One of two plates that hold a robot wrist's swing joint between them, on the palm side. Datum: pitch axis (y), x toward the palm, z out of it.

- It is clamped onto a middle piece at z = 8.3 by two M4 screws at x = 12.5, y = ±15.2.
- A 15 x 21 x 4 bearing about z lies at x = 27, z = 8.3 to 12.3, with its outer ring in this plate. The journal in its inner ring has a 12 mm bore, into which a roller may reach.
- A 0.8 mm cord climbs along y = 0 at about 40°, from a sheave of 7 mm radius on the pitch axis, runs level above z = 17.6 and must dive down the swing axis. Rollers of 2 x 6 x 3 are available, and PTFE tube 2 mm across to guide the cord between them.
- Two side cords (44 N) pass at (19.7, ±26.2, 14.5), splayed by 12°, in PTFE liners 4 mm across and 13 long.
- With the palm bent, the thumb's arch comes down to z = 19.5 from x = 21 to 36.5, then falls to z = 13 at x = 45.5. This holds with the wrist not swung: fully bent, it cannot also swing fully toward the thumb, as the arch then meets this plate.

20 a year, in a dry laboratory.

A resin print combines the bearing's housing, the cord's guides and two side lugs, all in different directions.

The plate is 10.7 mm thick, with its top at z = 19, half a millimetre under the arch. Its front edge slopes from there to z = 12.6 at x = 44, since the arch comes lowest at that end. A recess to z = 15 opens the middle, and leaves full-height arms under the M4 heads.

The centre cord runs over two rollers at x = 12 and 23.5. The second stands 3.5 mm before the swing axis, so the cord leaves it on the axis and drops through a 3 mm hole. The rollers' pins lie in slots open to the top and are bonded there.

The large bearing sits in a seat with 0.1 mm of play and is shut in when the plates are clamped. The lugs are rounded about their liners. Their bores are reamed to 3.97, so that the soft PTFE presses in and keeps the cord off the resin.

The model, in build123d:

```python
"""Palm wrist plate."""

from functools import cache
from build123d import *

PRESS = 0.03  # interference of the liners' reamed bores
BOND = 0.1  # play of a journal or seat that stays as printed; too inexact to press, it is bonded or shut in
YAW_BEARING = (15, 21, 4)  # 6702
PIN_D = 2
M4_CLEAR = 4.5
YAW_LIP_D = 19.3
TUBE_HOLE = 2.2  # groove of the tube that guides the cord between the rollers
YAW_X = 27
PLATE_Z, RECESS_Z, NUT_Z, PLATE_SCREW = (8.3, 19), 15, 12, (12.5, 15.2)
PLATE_EDGE = [(0, 20.2), (16, 21, 10), (25, 24.4, 12), (44, 22.5, 12)]  # x, y, corner radius
PLATE_NOSE = [(38, 19.1, 12), (45, 11.5)]  # the plate falls off toward the palm
PLATE_REAR = [(-1, 30), (7, 30), (7, 11, 2), (9, 7.5, 2)]
ROLLER_X = (12, 23.5)
ROLLER_Z = 14.6
LUG_AT, LUG_TURN, LUG_ROUND, SIDE_CORD_Z, LINER = (19.7, 26.2), 12, 3.5, 14.5, (4, 2, 13)
LINER_HOLE = LINER[0] - PRESS
ADD, CUT, KEEP = Mode.ADD, Mode.SUBTRACT, Mode.INTERSECT
SIDES = (1, -1)
FAR = 300  # beyond any piece


def both(half):
    return (-half, half)


def axis(point, way, x_way=None):
    """A place at point whose z runs along way."""
    return Location(Plane(origin=point, z_dir=way, x_dir=x_way))


def spot(at, *point):
    return (at * Pos(*point)).position


def heading(at, *way):
    return spot(at, *way) - at.position


def block(x, y, z, mode=ADD):
    with Locations(tuple((a + b) / 2 for a, b in (x, y, z))):
        Box(*(abs(b - a) for a, b in (x, y, z)), mode=mode)


def rod(start, end, d, mode=ADD):
    run = Vector(end) - Vector(start)
    with Locations(axis(start, run)):
        Cylinder(d / 2, run.length, align=(Align.CENTER, Align.CENTER, Align.MIN), mode=mode)


def upright(x, y, z, d, mode=ADD):
    rod((x, y, z[0]), (x, y, z[1]), d, mode)


def across(x, y, z, d, mode=ADD):
    rod((x, y[0], z), (x, y[1], z), d, mode)


def along(x, y, z, d, mode=ADD):
    rod((x[0], y, z), (x[1], y, z), d, mode)


def outline(points, plane=Plane.XY):
    """A polygon of (u, v) or (u, v, corner radius)."""
    with BuildSketch(plane) as sketch:
        turn = sum(a[0] * b[1] - b[0] * a[1] for a, b in zip(points, [*points[1:], points[0]]))
        Polygon(*[p[:2] for p in (points if turn > 0 else points[::-1])], align=None)
        for u, v, radius in (p for p in points if len(p) == 3):
            fillet(sketch.vertices().sort_by_distance((u, v, 0))[0], radius)
    return sketch.sketch


def mirrored(points):
    return [*points, *((p[0], -p[1], *p[2:]) for p in reversed(points) if p[1])]


def plan(points, z, mode=ADD, at=Location()):
    """Extrudes an (x, y) outline between two heights."""
    extrude(outline(points, Plane(at * Pos(0, 0, min(z)))), amount=abs(z[1] - z[0]), mode=mode)


def profile(points, y, mode=ADD):
    """Extrudes an (x, z) outline between two widths."""
    extrude(outline(points, Plane.XZ.offset(-max(y))), amount=abs(y[1] - y[0]), mode=mode)


def turned(points, at=Location(), mode=ADD):
    """Revolves a (radius, height) outline about the z of at."""
    revolve(outline(points, Plane(at * Plane.XZ.location)), Axis(at.position, heading(at, 0, 0, 1)), mode=mode)


def seat(at, d, depth, clear=0.5):
    """A bore with a lead-in, cut down from the origin of at."""
    turned([(0, clear), (d / 2 + 0.2, clear), (d / 2 + 0.2, 0), (d / 2, -0.3), (d / 2, -depth), (0, -depth)], at, CUT)


def lug_frame(side):
    return Pos(LUG_AT[0], side * LUG_AT[1], SIDE_CORD_Z) * Rot(0, 0, side * LUG_TURN)


@cache
def make_wrist_plate(nuts):
    """The plate of the palm side takes the screws' heads, that of the back their nuts."""
    with BuildPart() as part:
        plan(mirrored(PLATE_EDGE), PLATE_Z)
        fillet([e for e in part.edges().group_by(Axis.Z)[-1] if e.center().X > 1], 1.5)
        profile([(0, PLATE_Z[0]), (0, PLATE_Z[1] + 0.1), *PLATE_NOSE, (PLATE_NOSE[1][0], PLATE_Z[0])], both(FAR), KEEP)
        plan(mirrored(PLATE_REAR), PLATE_Z, CUT)
        for side in SIDES:
            with BuildPart():  # a lug, rounded about its liner
                plan([(-4, -4 * side), (4, -4 * side), (4, 5.4 * side, 0.8), (-4, 5.4 * side, 0.8)], (-5, 3.6), at=lug_frame(side))
                ring = [(-4 * side, -5), (5.4 * side, -5, LUG_ROUND), (5.4 * side, 3.6, LUG_ROUND), (-4 * side, 3.6)]
                extrude(outline(ring, Plane(lug_frame(side) * Plane.YZ.location)), amount=5, both=True, mode=KEEP)
            with Locations(lug_frame(side)):
                along((-7, 12), 0, 0, LINER_HOLE, CUT)
        plan(mirrored([(6.9, 17), (6.9, 10.2, 5.2), (35, 7.2, 7)]), (RECESS_Z, PLATE_Z[1]), CUT)  # the recess leaves a round arm under each screw
        block((15, 19.7), both(8), (RECESS_Z, PLATE_Z[1] - 1))
        along((14, 21), 0, ROLLER_Z + 3.4, TUBE_HOLE, CUT)
        seat(axis((YAW_X, 0, PLATE_Z[0]), (0, 0, -1)), YAW_BEARING[1] + BOND, YAW_BEARING[2])
        upright(YAW_X, 0, (PLATE_Z[0], PLATE_Z[0] + YAW_BEARING[2] + 0.4), YAW_LIP_D, CUT)
        upright(YAW_X, 0, PLATE_Z, 3, CUT)
        for x in ROLLER_X:  # slots of the guide rollers' pins
            block((x - 3.4, x + 3.4), both(1.8), (ROLLER_Z - 3.4, PLATE_Z[1]), CUT)
            across(x, both(8.1), ROLLER_Z, PIN_D + 0.06, CUT)
            block((x - 1.03, x + 1.03), both(8.1), (ROLLER_Z, PLATE_Z[1]), CUT)
        for y in both(PLATE_SCREW[1]):
            upright(PLATE_SCREW[0], y, PLATE_Z, M4_CLEAR, CUT)
            if nuts:
                with BuildSketch(Plane.XY.offset(PLATE_Z[1])), Locations((PLATE_SCREW[0], y)):
                    RegularPolygon(3.6, 6, major_radius=False)
                extrude(amount=NUT_Z - PLATE_Z[1], mode=CUT)
    return part.part


result = make_wrist_plate(nuts=False)
```
